Between the elbow casting and the wrist casting of a small palletizing robot runs a hollow member, 300 a year, that carries the wrist and lets four leads of 5 and 6 mm pass inside. The two castings face each other along one axis with 93 H7 recesses, 8 mm deep, whose floors are 221 mm apart; each floor has sixteen M4 threads, 9 deep, on an 85 mm circle, and a 4 mm dowel that sets the angle. The wrist's floor has a 67 mm opening; on the elbow's stand a cable gland, 30 mm high, and an earth screw, all within 29 mm of the axis. If the arm runs into its stop, up to 720 N m bends the member at the elbow end, and every gram adds to the load on the motors.

I make this a cored sand casting in A356, with both end flanges turned. The flanges are 8 mm thick and fill the recesses, so spigot and dowel locate the part and the screws only clamp.

Behind each flange the body narrows to 72 mm. Screw heads on the 85 mm circle then stand clear of it by 3 mm. The body swells to 86 mm in the middle and has eight flutes. The screws have to be put in from the side and turned with a ball-end key.

The core follows swell and flutes, which keeps the wall at 4.5 to 5.5 mm; a straight core would leave the middle thick and heavy.

The neck is the weakest section, 72 mm outside and 61 inside. Its section modulus is 17,800 mm³, so 720 N m gives 41 MPa, well within what the alloy bears. The 61 mm bore leaves ample room for the leads.

CAD program (build123d, mm):

```python
"""Forearm section."""

import math
from collections import namedtuple
from functools import cache
from build123d import *

LOWER_ARM = 520
FOREARM = 365
CLEAR = {3: 3.4, 4: 4.5, 5: 5.5, 6: 6.6, 8: 9, 10: 11}
LEAD = 0.5  # lead-in chamfer of seats and spigots
EDGE = 0.3  # break of the machined edges that a hand meets
FIT, WIDE_FIT = 0.04, 0.12  # a spigot under its bored H7 seat, and under a milled one of over 100
Bolts = namedtuple("Bolts", "size pcd count start depth")
Collar = namedtuple("Collar", "outer seat deep bore bolts neck belly flute cutter wall")
LOWER_COLLAR = Collar(120, 114, 8, 90, Bolts(5, 104, 16, 11.25, 10), 88, 104, 95, 84, 5)
FORE_COLLAR = Collar(98, 93, 8, 68, Bolts(4, 85, 16, 11.25, 9), 72, 86, 78.6, 72, 4.5)
FLUTES, LAND = 8, 4  # LAND: turned neck behind each flange
COLLAR_DOWEL = (4, 12)
FOOT_FACE = 128
HEAD_FACE = 118
ROOT_FACE = 62
TIP_FACE = 98
TOP = (Align.CENTER, Align.CENTER, Align.MAX)


def outline(points):
    """A face through (u, v) corners; a third number rounds that corner."""
    with BuildSketch() as sketch:
        with BuildLine():
            Polyline(*[p[:2] for p in points], close=True)
        make_face()
        for u, v, radius in [p for p in points if len(p) > 2]:
            fillet(sketch.vertices().sort_by_distance((u, v, 0))[0], radius)
    face = sketch.face()
    return face if face.normal_at().Z > 0 else -face


def turned(points, plane=Plane.XY, mode=Mode.ADD):
    """Revolves a half section of (radius, height) corners about the plane's normal."""
    revolve(plane.location * Plane.XZ.location * outline(points), Axis(plane.origin, plane.z_dir), mode=mode)


def facing(origin, normal, x=None):
    """A machined face: its normal points out of the metal."""
    return Plane(origin, x or ((0, 1, 0) if normal[0] else (1, 0, 0)), normal)


def polar(radius, degrees):
    return radius * math.cos(math.radians(degrees)), radius * math.sin(math.radians(degrees))


def spots(bolts):
    return [polar(bolts.pcd / 2, bolts.start + 360 * k / bolts.count) for k in range(bolts.count)]


def places(plane, points):
    return [plane.location * Pos(u, v) for u, v in points]


def drill(plane, points, diameter, depth):
    with Locations(*places(plane, points)):
        Cylinder(diameter / 2, depth, align=TOP, mode=Mode.SUBTRACT)


def spigot(diameter):
    """The radius that goes into a seat."""
    return (diameter - (FIT if diameter <= 100 else WIDE_FIT)) / 2


ALONG = facing((0, 0, 0), (1, 0, 0))  # heights along +x


def section_length(collar):
    span = LOWER_ARM - FOOT_FACE - HEAD_FACE if collar is LOWER_COLLAR else FOREARM - ROOT_FACE - TIP_FACE
    return span + 2 * collar.deep


def barrel(length, end, belly):
    """A solid about x that swells from its ends to its middle."""
    with BuildSketch() as half:
        with BuildLine():
            ThreePointArc((-length / 2, end), (0, belly), (length / 2, end))
            Polyline((length / 2, end), (length / 2, 0), (-length / 2, 0), (-length / 2, end))
        make_face()
    revolve(half.sketch, Axis.X)


def flutes(collar, length, deeper=0):
    with BuildSketch(Plane.YZ) as circles:
        with PolarLocations((collar.flute + collar.cutter) / 2, FLUTES, 180 / FLUTES):
            Circle(collar.cutter / 2 + deeper)
    extrude(circles.sketch, length / 2, both=True, mode=Mode.SUBTRACT)


@cache
def section_outside(collar):
    """The swelling, fluted body between the two flanges."""
    long = section_length(collar) - 2 * collar.deep
    with BuildPart() as outside:
        barrel(long - 2 * LAND, collar.neck / 2, collar.belly / 2)
        with Locations(ALONG):
            Cylinder(collar.neck / 2, long)
        flutes(collar, long)
    return outside.part


def section_room(collar):
    """The core follows the swell and the flutes, so that the wall is even"""
    length, land = section_length(collar), collar.wall + 1
    with BuildPart() as room:
        barrel(length - 2 * (collar.deep + LAND), collar.neck / 2 - land, collar.belly / 2 - land)
        with Locations(ALONG):
            Cylinder(collar.neck / 2 - land, length)
        flutes(collar, length, collar.wall)
    return room.part


def section_holes(collar):
    """The bolt circle, turned so that a flute faces sideways in the arm."""
    return spots(collar.bolts._replace(start=collar.bolts.start - 180 / FLUTES))


def section_dowel(collar, way):
    return [polar(collar.bolts.pcd / 2, -way * 180 / FLUTES)]


def arm_section(collar):
    half, r = section_length(collar) / 2, spigot(collar.seat)
    with BuildPart() as section:
        add(section_outside(collar))
        for way in (1, -1):
            end = facing((way * half, 0, 0), (way, 0, 0))
            turned([(0, 0), (r - LEAD, 0), (r, -LEAD), (r, EDGE - collar.deep), (r - EDGE, -collar.deep), (0, -collar.deep)], end)
            drill(end, section_holes(collar), CLEAR[collar.bolts.size], collar.deep)
            drill(end, section_dowel(collar, way), COLLAR_DOWEL[0], collar.deep)
        add(section_room(collar), mode=Mode.SUBTRACT)
    return section.part


@cache
def make_forearm_section():
    return arm_section(FORE_COLLAR)


result = make_forearm_section()
```
